Beginners fly into walls. This piece clips to the tip of a quadcopter's arm and keeps a wall beside the craft away from the propeller. It comes off by hand for packing, and the same piece must fit all four arms.

Datum: rotor axis, x outward, z from the ground, mm. The propeller sweeps a radius of 40.5 between z 15.7 and 22.8; its hub turns lower, from z 15.3, out to radius 7.2. The arm's tip is round: radius 7.3 at z 8.5, narrowing by 2° upward to a top at z 14 with a 2.2 edge radius. A socket opens in it toward +x, 8.2 wide, z 10.95 to 12.85, widening 0.55° a side toward its mouth. Outside radius 5.1 it has no roof: a window of the same width opens it through the tip's top. In its middle stands a boss, y ±2.75, whose back face at x −4 can be hooked.

A bump brings 5 N inward on the outermost edge, at blade height. Stay within x 60. 800,000 a year.

The guard has to meet the wall at blade height but hold on below the blades. Two rails therefore run out under the propeller, from z 11.5 down to z 10, and rise beyond its tips to a curved bumper at z 18.6. The bumper reaches x 54 and is 50 mm long; its inner edge leaves the blades 8.5 mm.

It is one ABS moulding. The rails are 1.6 mm wide and 3.5 mm high, tied by two rungs; where they rise to the bumper they keep at least 3 mm, measured square to their run. Buckling sets that height, for a bump pushes the rails endwise, 48 mm long and free to rise at the bumper. Only 1.8 mm high, they would buckle at π² x 2300 MPa x 1.24 mm⁴ / (2 x 48 mm)², about 3 N, and fold up toward the blades. At 3.5 mm the 1.24 becomes 10 mm⁴, and they buckle only at about 25 N. At 5 N the bumper's 8.6 mm of height over the rails bends them by 43 N mm, which grows to 57 as they bow, and 57 / 5.7 mm³ gives 10 MPa. A hit at the bumper's end also bends them sideways and brings that to about 25, where ABS bears some 40. Under the blades' tips the rails rise about 1.5 mm at 5 N, of the 4 mm they have there; 3 mm high, they would rise twice as far. Pressed downward, the guard is at its weakest and gives at about 4.8 N.

A solid key fills the socket with 0.05 mm of play and takes the bumps, together with a saddle round the tip. Two prongs, 0.9 mm thick, reach past the boss and hook behind it with sloped barbs, so a firm pull frees them.

CAD program (CadQuery, mm):

```python
"""Guard."""

import math
import cadquery as cq

WALL = 1.0
LEAD_IN = 0.3
ARM_MID, ARM_HALF, ARM_EDGE, ARM_DRAFT = 8.5, 5.5, 2.2, 2
ARM_TOP = ARM_MID + ARM_HALF
POD_R = 7.3
UPPER_BUSH = (2, 3.5, 2)
GUARD_REACH, BUMPER_HALF, BUMPER_TIP_X, BUMPER_TIP_R, BUMPER_W, BUMPER_T, BUMPER_Z = 54, 23.6, 47.5, 1.6, 5, 1.6, 18.6
# a rail: x, y, z, width, height; where it rises it stays at least 3 thick, square to its run, so that a bump doesn't buckle it
RAIL = [(4.8, 6.4, 11.55, 1.6, 3.5), (41, 3.35, 9.95, 1.6, 3.5), (42.5, 3.3, 10.05, 1.6, 3.5), (44, 3.5, 10.7, 1.6, 3.85), (45.5, 4.1, 12.05, 1.6, 4.7), (47, 4.9, 13.9, 1.8, 5.4),
        (48.3, 6, 15.6, 2, 5.2), (49.5, 7.2, 17, 2.2, 4), (51, 7.9, BUMPER_Z, 2.4, 1.3)]
RAIL_CORNER, RUNG_X, RUNG_D, RUNG_FLARE, RUNG_TILT = 0.55, (23, 42.3), 1.4, (3.8, 2, 1.6, 2, 3.8), 8
SADDLE_ANGLE, SADDLE_BOTTOM, SADDLE_TOP, SADDLE_T = 62, 9.7, 14.7, 1.2
KEY_W = 8.2
KEY_Z = 10.95
SADDLE_R = 5.2
KEY_TOP = 12.85
KEY_END = 2
KEY_PLAY = 0.05
KEY_TAPER = 0.55
CATCH_X = -4
CATCH_Y = UPPER_BUSH[1] / 2 + WALL
PRONG_Y, PRONG_W, PRONG_BARB, PRONG_TIP, BARB_ANGLE = CATCH_Y + 0.1, 0.9, 0.45, -4.9, 55


def tan(degrees):
    return math.tan(math.radians(degrees))


def polar(radius, degrees, centre=(0, 0)):
    return centre[0] + radius * math.cos(math.radians(degrees)), centre[1] + radius * math.sin(math.radians(degrees))


def bumper():
    outer, tip, inner = (polar(BUMPER_TIP_R, angle, (BUMPER_TIP_X, BUMPER_HALF)) for angle in (25, 110, 195))
    notch = (
        cq.Workplane("XY", origin=(GUARD_REACH - BUMPER_W - 0.4, 0, BUMPER_Z))
        .box(6, 11, 2 * BUMPER_T)
        .edges("|Z").fillet(2.2)
    )
    return (
        cq.Workplane("XY", origin=(0, 0, BUMPER_Z - BUMPER_T / 2))
        .moveTo(*outer)
        .threePointArc((GUARD_REACH, 0), (outer[0], -outer[1]))
        .threePointArc((tip[0], -tip[1]), (inner[0], -inner[1]))
        .threePointArc((GUARD_REACH - BUMPER_W, 0), inner)
        .threePointArc(tip, outer)
        .close()
        .extrude(BUMPER_T)
        .cut(notch)
        .faces("<Z or >Z").edges().fillet(0.5)
    )


def guard_socket(more=0.0, top=KEY_TOP, mouth=POD_R + 2):
    """The tapering socket that the guard's key fills, grown by more."""
    width, high = KEY_W + 2 * more, top - KEY_Z + 2 * more
    length = mouth - CATCH_X
    flare = 2 * length * tan(KEY_TAPER)
    return (
        cq.Workplane("YZ", origin=(CATCH_X, 0, (KEY_Z + top) / 2))
        .rect(width, high)
        .workplane(offset=length)
        .rect(width + flare, high + flare)
        .loft(ruled=True)
    )


def section(width, high, plane, centre, tilt=0):
    """The rounded outline of a rail or rung, square to its run."""
    face = cq.Face.makePlane(high, width)
    outline = face.fillet2D(RAIL_CORNER, face.Vertices()).outerWire()
    place = cq.Location(cq.Plane.named(plane, centre))
    return outline.moved(place * cq.Location(cq.Vector(0, 0, 0), cq.Vector(0, 0, 1), tilt))


# saddle, which hugs the shoulder of the arm's tip and fills the window over the socket
wall_r, knee = POD_R - (SADDLE_BOTTOM - ARM_MID) * tan(ARM_DRAFT) + 0.05, ARM_TOP - ARM_EDGE
knee_r = POD_R - (knee - ARM_MID) * tan(ARM_DRAFT) + 0.05
saddle = (
    cq.Workplane("XZ")
    .moveTo(SADDLE_R, SADDLE_TOP)
    .lineTo(SADDLE_R, SADDLE_BOTTOM)
    .lineTo(wall_r + SADDLE_T, SADDLE_BOTTOM)
    .lineTo(knee_r + SADDLE_T, knee)
    .radiusArc((SADDLE_R, SADDLE_TOP), -3)
    .close()
    .revolve(2 * SADDLE_ANGLE, (0, 0, 0), (0, 1, 0))
    .rotate((0, 0, 0), (0, 0, 1), -SADDLE_ANGLE)
)
arm_tip = (
    cq.Workplane("XZ")
    .moveTo(knee_r, knee + 0.1)
    .lineTo(wall_r, SADDLE_BOTTOM)
    .lineTo(0, SADDLE_BOTTOM)
    .lineTo(0, ARM_TOP)
    .lineTo(SADDLE_R - 0.1, ARM_TOP)
    .radiusArc((knee_r, knee + 0.1), ARM_EDGE)
    .close()
    .revolve(360, (0, 0, 0), (0, 1, 0))
    .cut(guard_socket(-KEY_PLAY, ARM_TOP + 1))
)
saddle = saddle.cut(arm_tip)

# the key runs in between the socket's floor, roof and cheeks
key = (
    guard_socket(-KEY_PLAY, mouth=SADDLE_R + 1)
    .cut(cq.Workplane("XY", origin=(CATCH_X - 1, 0, 0)).box(KEY_END - CATCH_X + 1, 2 * KEY_W, SADDLE_TOP, centered=(False, True, False)))
    .cut(cq.Workplane("XY").box(PRONG_Y, 2 * PRONG_Y, SADDLE_TOP, centered=(False, True, False)))
)

# two springy prongs reach past the bush's boss and click behind it
outer, barb = PRONG_Y + PRONG_W, CATCH_X - (PRONG_BARB - 0.1) / tan(BARB_ANGLE)
prong = (
    cq.Workplane("XY", origin=(0, 0, KEY_Z + KEY_PLAY))
    .polyline([(PRONG_Y, PRONG_Y), (PRONG_Y, outer), (CATCH_X, outer), (PRONG_TIP, outer - LEAD_IN), (PRONG_TIP, PRONG_Y - 0.1), (barb - 0.12, PRONG_Y - PRONG_BARB),
               (barb, PRONG_Y - PRONG_BARB), (barb + PRONG_BARB / tan(BARB_ANGLE), PRONG_Y)])
    .close()
    .extrude(KEY_TOP - KEY_Z - 2 * KEY_PLAY)
)

# rails and rungs
rail_run, rail_rise = (
    cq.Workplane(obj=cq.Solid.makeLoft([section(width, high, "YZ", (x, y, z)) for x, y, z, width, high in rows]))
    for rows in (RAIL[:2], RAIL[1:])
)
rail = rail_run.union(rail_rise)
(x0, y0, z0, *_), (x1, y1, z1, *_), (_, y2, z2, *_) = RAIL[:3]
along = (RUNG_X[0] - x0) / (x1 - x0)
round_rung = (
    cq.Workplane("XZ", origin=(RUNG_X[0], 0, z0 + along * (z1 - z0)))
    .cylinder(2 * (y0 + along * (y1 - y0)), RUNG_D / 2)
)
flared_rung = cq.Workplane(obj=cq.Solid.makeLoft([
    section(width, RUNG_D - 0.1, "XZ", (RUNG_X[1], y2 * (1 - k / 2), z2), RUNG_TILT)
    for k, width in enumerate(RUNG_FLARE)
]))

result = (
    bumper()
    .union(saddle)
    .union(key)
    .union(prong)
    .union(prong.mirror("XZ"))
    .union(rail)
    .union(rail.mirror("XZ"))
    .union(round_rung)
    .union(flared_rung)
)
```
